Air cylinders leave us with two open M5 ports, and chips must not get in before the fittings do. Design the closure; 40,000 a year, each used once and thrown away.

The port is threaded 6 mm deep, with a 4.2 mm core and a 5.4 mm countersink at its mouth. It opens in a flat strip 19 mm wide, and a 0.1 mm thick label lies on the strip nearby. The closure must push in by hand, survive transport and come out with two fingers, without a tool. It may stand up to 2 mm off the strip and reach 20 mm from the port's axis. There is no pressure on it.

Low-density polyethylene is soft enough for a thread to bite into and does not shed chips. Injection moulding makes head, stem and pull tab in one piece.

The 4 mm stem enters the 4.2 mm core freely. Three ribs, 4.5 mm across, meet the thread's crests with 0.15 mm of bite each: enough grip for transport, while the hollow stem gives way when pulled. The stem is 4 mm long and stays within the thread.

A 9 mm head covers the countersink. The tab is 5 mm wide and reaches 17 mm from the axis. It runs 0.2 mm above the strip, so it clears the label, and thickens to a wedge at its end for the fingers. The head is 1.3 mm thick. The gate is in its middle, inside a shallow dimple.

The part in CadQuery (millimetres):

```python
"""Port plug."""

import cadquery as cq

EDGE = 0.25
PLUG_D, PLUG_T = 9, 1.3
TAB_W, TAB_L, TAB_T, TAB_WEDGE = 5, 17, 0.8, 3.5
TAB_LIFT = 0.2
STEM_D, STEM_L, STEM_BORE, STEM_DRAFT = 4, 4, 2.2, 0.05
RIBS, RIB_D, RIB_W, RIB_L = 3, 4.5, 0.7, 2.5  # the crests of the M5 thread bite 0.15 into each rib
DIMPLE_D, DIMPLE_DEPTH, PIP_D = 2.4, 0.2, 0.9


def half_section(*points):
    """A sketch of (radius, height) points, to revolve about Z."""
    return cq.Workplane("XZ").polyline(points).close()


plug = cq.Workplane("XY").circle(PLUG_D / 2).extrude(PLUG_T).edges(">Z").fillet(EDGE)

# Pull tab with a wedge for the fingers
tab = (
    cq.Workplane("XZ")
    .polyline([
        (0, TAB_LIFT),
        (TAB_L, TAB_LIFT),
        (TAB_L, PLUG_T),
        (TAB_L - TAB_WEDGE, TAB_LIFT + TAB_T),
        (0, TAB_LIFT + TAB_T),
    ])
    .close()
    .extrude(TAB_W / 2, both=True)
)

# Hollow stem that enters the core of the M5 port; the thread bites into its soft ribs
bore, core, mid_wall = STEM_BORE / 2, STEM_D / 2, (STEM_BORE + STEM_D) / 4
stem = half_section(
    (bore - STEM_DRAFT, 0), (core, 0), (core - STEM_DRAFT, -STEM_L), (bore, -STEM_L)
).revolve(360, (0, 0, 0), (0, 1, 0))
rib_bars = (
    cq.Workplane("XY")
    .polarArray(core, 0, 360, RIBS)
    .rect(core, RIB_W)
    .extrude(-STEM_L)
)
ribs = (
    half_section((mid_wall, 0), (RIB_D / 2, 0), (RIB_D / 2, -RIB_L), (mid_wall, -STEM_L))
    .revolve(360, (0, 0, 0), (0, 1, 0))
    .intersect(rib_bars)
)

# Dimple round the gate
dimple = half_section(
    (PIP_D / 2, PLUG_T), (PIP_D / 2, PLUG_T - DIMPLE_DEPTH), (DIMPLE_D / 2, PLUG_T)
).revolve(360, (0, 0, 0), (0, 1, 0))

result = plug.union(tab).union(stem).union(ribs).cut(dimple)
```
